The last gear in a handheld plastic welding extruder drives the screw's shaft at 200 rpm with 13 N m, and 20 N m at peak, running in grease. Its pinion has 12 teeth of module 1 and 20°, shifted by +0.35, on an axis 32 mm away, and the ratio must be 52:12. Measured rearward from the gearbox floor, which is level with the shaft's shoulder and the inner ring of a 6003 bearing, the shaft has a 15.02 mm seat with a 5 mm key, 12 mm long and standing 2 mm out, and a circlip groove at 14 mm; the pinion's teeth reach from 1 to 16 mm and the next wheel's hub begins at 16 mm. Yearly number: 3,000.

With 52 teeth of module 1 the pitch radius is 26 mm, so 20 N m loads the teeth with about 770 N. Over a 12 mm face that is 64 N per mm of width. With a form factor near 2.5 the roots see about 160 MPa, well within case-hardened 16MnCr5, whose hard skin also resists wear at the small pinion. The blank is turned, then hobbed.

The pinion's +0.35 shift keeps its 12 teeth from being undercut. This wheel takes -0.35, which holds the centres at 32 mm and makes it 53.3 mm across.

The hub is 14 mm long and fills the space from shoulder to circlip. Its first 2 mm has no teeth and is 22 mm across, so the hub can sit against the bearing's inner ring while the teeth clear the gearbox floor.

The 15 mm bore is pressed on with 0.02 mm of interference. The key carries the peak: 20 N m at 7.5 mm is 2.7 kN. Its slot is 2.3 mm deep and leaves 0.3 mm over the key.

CAD program (CadQuery, mm):

```python
"""Output wheel."""

import math
import cadquery as cq

STAGES = [(1, 52, 12, 0.35), (0.8, 56, 13, 0.35), (0.6, 80, 20, 0)]  # module, wheel's teeth, pinion's teeth, pinion's shift; from the screw to the motor
BACKLASH = 0.08
WHEELS = [(15, 22, 14, 2), (10, 18, 10, 2), (7.5, 12, 8, 1.2)]  # bore, hub, length, length of the hub before the teeth
KEYS = [(5, 12, 3, 2.3), (3, 8, 1.8, 1.4), (2, 6, 1.2, 1)]  # DIN 6885 A: width, length, depth in the shaft, depth in the hub
HUB_FILLET = 0.8


def polar(radius, angle):
    return radius * math.cos(math.radians(angle)), radius * math.sin(math.radians(angle))


def spur(module, teeth, shift, z0, z1):
    """Involute teeth of 20 degrees, the first one on x."""
    pitch, alpha = module * teeth / 2, math.radians(20)
    base, root, tip = pitch * math.cos(alpha), pitch + module * (shift - 1.25), pitch + module * (shift + 1)
    involute = lambda angle: math.tan(angle) - angle
    thick = module * (math.pi / 2 + 2 * shift * math.tan(alpha)) - BACKLASH / 2
    half = lambda r: math.degrees(thick / (2 * pitch) + involute(alpha) - involute(math.acos(min(base / r, 1))))
    point = lambda r, side, tooth: polar(r, 360 * tooth / teeth + side * half(r))
    start = max(base, root)
    middle = 0.6 * start + 0.4 * tip
    profile = cq.Workplane("XY", origin=(0, 0, z0)).moveTo(*point(root, -1, 0))
    for k in range(teeth):
        if root < start:
            profile = profile.lineTo(*point(start, -1, k))
        profile = (
            profile.threePointArc(point(middle, -1, k), point(tip, -1, k))
            .threePointArc(point(tip, 0, k), point(tip, 1, k))
            .threePointArc(point(middle, 1, k), point(start, 1, k))
        )
        if root < start:
            profile = profile.lineTo(*point(root, 1, k))
        profile = profile.lineTo(*point(root, -1, k + 1))
    return profile.close().extrude(z1 - z0)


def wheel_teeth(stage, z0, z1):
    module, teeth, _, shift = STAGES[stage]
    return spur(module, teeth, -shift, z0, z1)


stage = 0

(bore, hub, length, start), (key, _, _, keyway) = WHEELS[stage], KEYS[stage]
wheel = (
    cq.Workplane("XY")
    .circle(hub / 2)
    .extrude(length)
    .union(wheel_teeth(stage, start, length))
    .cut(cq.Workplane("XY").circle(bore / 2).extrude(length))
)
wheel = wheel.faces("<Z").edges().chamfer(0.3)
wheel = wheel.faces(">Z").edges("%CIRCLE").filter(lambda e: e.Length() > bore).chamfer(0.3)
wheel = (
    wheel.edges("%CIRCLE")
    .filter(lambda e: e.Length() > hub and abs(e.Center().z - start) < 0.002)
    .fillet(HUB_FILLET)
)
wheel = wheel.cut(cq.Workplane("XY").box(bore / 2 + keyway, key, length, centered=(False, True, False)))

result = wheel
```
